- Strains oil to 50 µm whenever a filter element's bypass is open. All the bypass oil, 200 l/min, crosses it from outside to inside.
- It surrounds a perforated steel tube, 112 mm outside, which supports it.
- Datum: the floor of the lower cap's channel. The upper cap's channel floor faces it 127 mm above.
- Both channels are 151 mm in outside diameter and hold 6 mm of epoxy, which must seal the pack's ends.
- A separate epoxy seam joins the folded sheet's two edges over the pack's full height, 8 mm deep from the outside.
- Cold oil is the worst case, so the loss should be low.
- Gear oil, -20 to +90 °C.
- 1,500 a year.

A plain sleeve of mesh round this tube would offer only about 0.04 m². Pleating it gives ten times that in the same room.

The medium is woven stainless wire cloth on a backing, 0.5 mm thick in all, knife-pleated and bent into a ring. Its two edges stand side by side, about 1 mm apart at the outside, and the epoxy seam must fill that slot, or oil passes unstrained. Its folds run from a 113 mm circle, just clear of the tube, out to 150 mm, which leaves 0.5 mm a side in the channels.

I use 96 pleats. Each takes about 38 mm of cloth, and 115 mm of height is free of epoxy, so the area is 0.42 m². At 200 l/min the oil crosses it at 8 mm/s. The inner folds keep about 1.8 mm between them, so thick oil can drain to the tube.

Fold radii are 0.5 mm inside, equal to the thickness. The pack is 125 mm high, so epoxy runs 1 mm under each end and buries 5 mm of every pleat.

The part in build123d (millimetres):

```python
"""Mesh pack; z = 0 is its lower end, 1 mm above the floor of the lower cap's channel."""

from math import asin, degrees
from build123d import *

LENGTH = 990
TOP_H = 11
JOINT_Z = 852  # underside of the lower cap, above the filter element's foot
LIP_H = 5
FLOOR = 3
CHANNEL_H = 8
TUBE_D = 112
MESH_D, MESH_PLEATS = 150, 96
MEDIUM, FOLD_R = 0.5, 0.5  # all layers of a pack as one ply
ROOT_D = TUBE_D + 1
POT_UNDER = 1
SEAM_INSET = 0.05
TOP_Z = LENGTH - LIP_H - TOP_H
MESH_Z = JOINT_Z + FLOOR
MESH_TUBE_H = TOP_Z + CHANNEL_H - MESH_Z
MESH_H = MESH_TUBE_H - 2 * POT_UNDER


def flank(d, pleats, side):
    """Tip and root end of the first flank, on its dirty face (side 1) or its clean face (-1)."""
    tip = Vector(d / 2 - FOLD_R - MEDIUM, 0)
    root = Vector(ROOT_D / 2 + FOLD_R + MEDIUM, 0).rotate(Axis.Z, 180 / pleats)
    lean = degrees(asin((2 * FOLD_R + MEDIUM) / (tip - root).length))
    normal = (tip - root).normalized().rotate(Axis.Z, 90 + lean)
    return tip + normal * (FOLD_R + MEDIUM * (1 + side) / 2), root - normal * (FOLD_R + MEDIUM * (1 - side) / 2)


def seam_edge(d, pleats, side, inset=0):
    """The first flank runs on straight to the pack's outside; a point on it, inset from there."""
    tip, root = flank(d, pleats, side)
    return tip + (tip - root) * ((d / 2 - SEAM_INSET - inset - tip.X) / (tip.X - root.X))


def mirrored(point):
    return Vector(point.X, -point.Y)


def pleat_face(d, pleats, side):
    """Flanks and folds of one face of the medium, all the way round."""
    tip, root = flank(d, pleats, side)
    pleat = [tip, root] + [mirrored(p).rotate(Axis.Z, 360 / pleats) for p in (root, tip)]
    points = [p.rotate(Axis.Z, k * 360 / pleats) for k in range(pleats) for p in pleat]
    points[0] = seam_edge(d, pleats, side)
    points[-1] = mirrored(points[0])
    crests = [ROOT_D / 2 + MEDIUM * (1 + side) / 2, d / 2 - MEDIUM * (1 - side) / 2] * pleats
    flanks = [Edge.make_line(a, b) for a, b in zip(points[::2], points[1::2])]
    folds = [Edge.make_three_point_arc(a, (a + b).normalized() * r, b) for a, b, r in zip(points[1::2], points[2::2], crests)]
    return flanks, folds


def pleat_section(d, pleats):
    """One sheet folded round the tube; its two ends stand side by side at +x."""
    faces = [edge for side in (1, -1) for edges in pleat_face(d, pleats, side) for edge in edges]
    with BuildSketch() as section:
        with BuildLine() as ends:
            Line(seam_edge(d, pleats, 1), seam_edge(d, pleats, -1))
            mirror(about=Plane.XZ)
        make_face([*ends.edges(), *faces])
    return section.sketch


section = pleat_section(MESH_D, MESH_PLEATS)
height = MESH_H

with BuildPart() as body:
    extrude(section, amount=height, dir=(0, 0, 1))

result = body.part
```
